- Roof over the steering plugs and a forward-looking camera on a small ocean boat; it also carries two antennas.
- Datum: midway between the four threads of the shelf below, on its top face; y runs forward. The shelf's top runs from y = -166 to 154.
- The shelf's top is 146 mm wide. Its sides slope down at 65° and have four M4 threads, 22 mm down the slope at y = ±110.
- Plugs, leads and the camera stand up to 55 mm above the shelf. The camera's lens ends at y = 153, behind a 4 mm plate with a window that is welded inside the roof's fore end.
- A satellite antenna, 50 mm across, stands on a flat with an M12 stud at y = -142.
- A 20 mm aluminium staff for a whip antenna is welded on at y = -30, raked 36° aft, with a 64 x 80 x 8 mm pad below.
- Waves strike at 3 m/s, about 200 N from the side.
- Salt water and sun.
- One a year.

The shelf's sloping sides suggest the shape: a sheet with two bends that drops over them and is screwed from outside. I cut it from 4 mm 5052-H32, which bends at a 5 mm inside radius and takes the welds of staff, pad and fore plate.

The top is 80 mm wide over its corners and lies 80 mm above the shelf. Inside the bends a flat of about 68 mm remains, wide enough for the 50 mm antenna and the 64 mm pad. Below the sheet, 76 mm is clear for plugs and leads, and 68 mm below the pad.

The sides slope at 65°, parallel to the shelf's, and are 124 mm long. They reach about 15 mm past the screws, so four 4.5 mm holes have sound edges. Each screw takes about 50 N of the wave load.

A length of 330 mm, from y = -170 to 160, covers the camera's lens with 7 mm to spare, of which the fore plate takes 4. The antenna's stud has a 12.5 mm hole. The aft end is set by the antenna, 25 mm in radius: if the roof ended at y = -160, the hole's centre would be 18 mm from the edge and the antenna would overhang by 7 mm. With 10 mm more the centre is 28 mm from the edge, and the antenna stands wholly on the flat with 3 mm to spare.

The model, in CadQuery:

```python
"""Hood. The origin is on the top's outer face, 80 mm above the brief's datum."""

from math import cos, radians, sin, tan
import cadquery as cq

SIDES = (1, -1)  # starboard, port
CLEAR = {3: 3.4, 4: 4.5, 5: 5.5, 6: 6.6, 8: 9, 10: 11}  # clearance holes


def mirrored(half):
    """A whole outline from its starboard half."""
    return [*half, *((-x, y) for x, y in half[::-1] if x)]


SKIN = 4
TOP_BLOCK_Z = 421
HOOD_Y, HOOD_LENGTH, HOOD_TOP, HOOD_HALF, HOOD_SIDE, HOOD_BEND, BEND_R = 440, 330, 505, 40, 124, 65, 5
HOOD_MIDDLE = -5  # the roof reaches farther aft than forward, to carry the whole antenna
SHELF_TOP = TOP_BLOCK_Z + SKIN
SHELF_HALF = HOOD_HALF + (HOOD_TOP - SHELF_TOP) / tan(radians(HOOD_BEND)) - SKIN / sin(radians(HOOD_BEND))
HOOD_SCREW_DOWN, HOOD_SCREW_Y = 22, 110
PUCK_Y = 298
PUCK_HOLE = 12.5


def channel(half, side, bend, sheet):
    """The section of a sheet with both sides bent down: its top on z = 0, sizes to the outer mould lines."""
    c, s = cos(radians(bend)), sin(radians(bend))
    tip = (half + side * c, -side * s)
    return mirrored([
        (half, 0),
        tip,
        (tip[0] - sheet * s, tip[1] - sheet * c),
        (half - sheet * tan(radians(bend / 2)), -sheet),
    ])


def side_screws():
    """The four screws through the hood's sides, on the shelf's outer face: z points outward."""
    c, s = cos(radians(HOOD_BEND)), sin(radians(HOOD_BEND))
    x = SHELF_HALF + HOOD_SCREW_DOWN * c
    z = SHELF_TOP - HOOD_TOP - HOOD_SCREW_DOWN * s
    return [
        cq.Plane(origin=(side * x, y, z), xDir=(0, 1, 0), normal=(side * s, 0, c))
        for side in SIDES
        for y in (HOOD_SCREW_Y, -HOOD_SCREW_Y)
    ]


hood = (
    cq.Workplane("XZ", origin=(0, HOOD_MIDDLE, 0))
    .polyline(channel(HOOD_HALF, HOOD_SIDE, HOOD_BEND, SKIN))
    .close()
    .extrude(HOOD_LENGTH / 2, both=True)
)

# the bends, outside and inside
hood = hood.faces(">Z").edges("|Y").fillet(BEND_R + SKIN)
hood = hood.edges("|Y").filter(lambda e: abs(e.Center().z + SKIN) < 0.01).fillet(BEND_R)

hood = hood.cut(cq.Workplane("XY").center(0, PUCK_Y - HOOD_Y).circle(PUCK_HOLE / 2).extrude(-SKIN))
for plane in side_screws():
    hood = hood.cut(cq.Workplane(plane).circle(CLEAR[4] / 2).extrude(SKIN, both=True))

result = hood
```
